Design the housing of a 60 x 60 x 25 mm cooling fan; 50,000 a year. Heights in mm from the outlet face, on the fan's axis.
- Fixing: holes for 4.2 rivets on a 50 square, both faces. The rivets' barbs need 4 of material at the holes.
- Motor: glued in by its 8 mm bearing tube, which starts at 0.2. Its 28 mm circuit board lies at 4.5.
- Impeller: sweeps a radius of 27.9 from 8.5 to 21 at 8,400 rpm. Its 33 mm hub starts at 7.5.
- Lead: four wires of 1.3, from the board to the housing's side. They arrive with a plug of 12.7 x 10.2 x 4.8 already fitted, and must stay clear of a metal sheet on the outlet face.
- Air at 35 °C, about 10 l/s; plastics must be V-0.

The frame has to hold the throat round and the motor central, so I take PBT with 30% glass, V0 grade, injection-moulded. Two square flanges, 4 mm thick at the holes, are joined by a round barrel. The groove between them needs slides in the mould.

The throat's radius is 28.6 mm at its narrowest, about 0.8 mm from the blades, and flares toward both faces as far as the square allows.

Four struts, 4.5 mm high, carry a shallow cup with a boss bored 8.1 mm for the glued tube. 

One strut is wider and has a channel 2.5 mm across, which grips the wires two by two. As the plug cannot pass a closed hole, a slit about 2 mm wide in the cup lets the wires in sideways. Two small tabs keep them down, with windows behind them so that the mould opens straight.

CAD program (FreeCAD, mm):

```python
"""Fan frame."""

from math import radians, sqrt, tan
import FreeCAD as App
import Part
from FreeCAD import Vector

SIDES = (1, -1)
fan_w = 60
fan_depth = 25
fan_r = 3.5
fan_pitch, fan_hole, flange_t = 50, 4.3, 4
fan_holes = [(i * fan_pitch / 2, j * fan_pitch / 2) for i in SIDES for j in SIDES]
barrel_r, barrel_flare, barrel_z = 31.5, 32.8, (8, 19.5)
throat_r, mouth_r, throat_z, mouth_flat = 28.6, 31.5, (4.5, 20.5), 57.6
plate_d, plate_t, tube_d, socket_d, socket_h = 32, 1.5, 8, 11, throat_z[0]  # carries the motor
strut_w, strut_angle = 2.4, 33
channel_w, channel_h, channel_wall, channel_start = 2.5, 3.6, 1, 11  # in one strut; it grips the four wires, two by two
entry_size, entry_angle = (8, 2.2), 60  # slit in the cup beside that strut: the lead, with its plug on, is laid in through it sideways
keeper_at, keeper_size = (19, 24.5), (3, 1.5, 0.9)  # tabs from either wall, which keep the wires off the metal sheet on the outlet face
draft = 0.75
glue_gap = 0.05

ORIGIN, X, Z = Vector(0, 0, 0), Vector(1, 0, 0), Vector(0, 0, 1)


def face(points):
    """A flat face with the given corners."""
    return Part.Face(Part.makePolygon(points + points[:1]))


def turned(points):
    """Revolves a profile of (r, z) about z."""
    return face([Vector(r, 0, z) for r, z in points]).revolve(ORIGIN, Z, 360)


def bar(points, start, length):
    """Extrudes a profile of (y, z) along x."""
    return face([Vector(start, y, z) for y, z in points]).extrude(Vector(length, 0, 0))


def rectangle(length, width, z, x=0, y=0):
    """A level rectangular wire, centred on (x, y)."""
    corners = [Vector(x + i * length / 2, y + j * width / 2, z) for i, j in ((-1, -1), (1, -1), (1, 1), (-1, 1))]
    return Part.makePolygon(corners + corners[:1])


def lead(part, turn=0):
    """Turns a part drawn along x onto the strut that carries the lead, or by a further angle onto another."""
    return part.rotated(ORIGIN, Z, turn - strut_angle)


def lean(height, angle=draft):
    return height * tan(radians(angle))


def fan_body():
    """The frame's outside: two square flanges and the barrel between them."""
    far, taper = fan_w * 0.75, lean(fan_pitch / sqrt(2) - barrel_flare, 1)
    near_t, far_t = flange_t + taper, flange_t + taper - lean(far - barrel_flare, 1)
    waist = turned([(far, far_t), (barrel_flare, near_t), (barrel_r, barrel_z[0]), (barrel_r, barrel_z[1]), (barrel_flare, fan_depth - near_t), (far, fan_depth - far_t)])
    block = Part.makeBox(fan_w, fan_w, fan_depth, Vector(-fan_w / 2, -fan_w / 2, 0))
    upright = [edge for edge in block.Edges if edge.BoundBox.ZLength > fan_depth / 2]
    return block.makeFillet(fan_r, upright).cut(waist)


def fan_airway():
    """The throat, flared at both ends as far as the square allows."""
    rear, front = throat_z
    rear_flat = mouth_flat + 2 * lean(rear)
    front_flat = mouth_flat + 2 * lean(fan_depth - rear, 0.6)
    sections = [rectangle(flat, flat, z) for flat, z in ((rear_flat, 0), (mouth_flat, rear), (front_flat, fan_depth))]
    room = Part.makeLoft(sections, True, True)
    return turned([(0, 0), (mouth_r, 0), (throat_r, rear), (throat_r + lean(front - rear), front), (mouth_r, fan_depth), (0, fan_depth)]).common(room)


def lead_channel():
    """From the motor's board to the frame's side; past the barrel it cuts through the flange. A slit opens its start to the airway."""
    length, width = entry_size
    inset = lean(socket_h, 2)
    part = Part.makeWedge(0, 0, 0, inset, inset, length, socket_h, width, width - inset, length - inset)
    part = part.rotated(ORIGIN, X, 90)  # a wedge narrows along y
    part = part.rotated(ORIGIN, Z, entry_angle).translated(Vector(channel_start, channel_w / 2, 0))
    for start, depth in ((channel_start, channel_h), (barrel_flare + 0.5, socket_h)):
        points = [(k * (channel_w / 2 + lean(channel_h - z, 2)), z) for k, z in ((-1, 0), (1, 0), (1, depth), (-1, depth))]
        part = part.fuse(bar(points, start, fan_w / 2))
    return lead(part)


def keepers():
    """The two tabs over the channel, and the windows behind them."""
    length, reach, thick = keeper_size
    width, grow = reach + 0.2, 2 * lean(socket_h - thick, 1)
    places = [(at, k * (channel_w - reach + 0.2) / 2) for at, k in zip(keeper_at, SIDES)]
    tabs, windows = [], []
    for x, y in places:
        tabs.append(lead(Part.makeBox(length, width, thick, Vector(x - length / 2, y - width / 2, 0))))
        sections = [rectangle(length, width, thick, x, y), rectangle(length + grow, width + grow, socket_h, x, y)]
        windows.append(lead(Part.makeLoft(sections, True, True)))
    return tabs, windows


def motor_cup():
    """The outside of the cup that carries the motor."""
    return turned([(0, 0), (plate_d / 2 - lean(socket_h), 0), (plate_d / 2, socket_h), (0, socket_h)])


rim, boss, slope = plate_d / 2 - plate_t, socket_d / 2, lean(socket_h, 1)
tabs, windows = keepers()

spider = motor_cup()
for n, width in enumerate((channel_w + 2 * channel_wall + 1, strut_w, strut_w, strut_w)):
    top, bottom = width / 2, width / 2 - lean(socket_h, 5)
    strut = bar([(-bottom, 0), (bottom, 0), (top, socket_h), (-top, socket_h)], rim - 1, barrel_r - rim + 1.5)
    spider = spider.fuse(lead(strut, 90 * n))
socket = turned([(boss + slope, plate_t), (rim - slope, plate_t), (rim, socket_h), (boss, socket_h)])
socket = socket.makeFillet(0.5, [edge for edge in socket.Edges if edge.CenterOfMass.z < plate_t + 0.01])
spider = spider.cut(socket).cut(Part.makeCylinder(tube_d / 2 + glue_gap, socket_h))

part = fan_body().cut(fan_airway()).fuse(spider).cut(lead_channel())
for window in windows:
    part = part.cut(window)
for tab in tabs:
    part = part.fuse(tab)
for x, y in fan_holes:
    part = part.cut(Part.makeCylinder(fan_hole / 2, fan_depth, Vector(x, y, 0)))

result = part.removeSplitter()
Part.show(result)
```
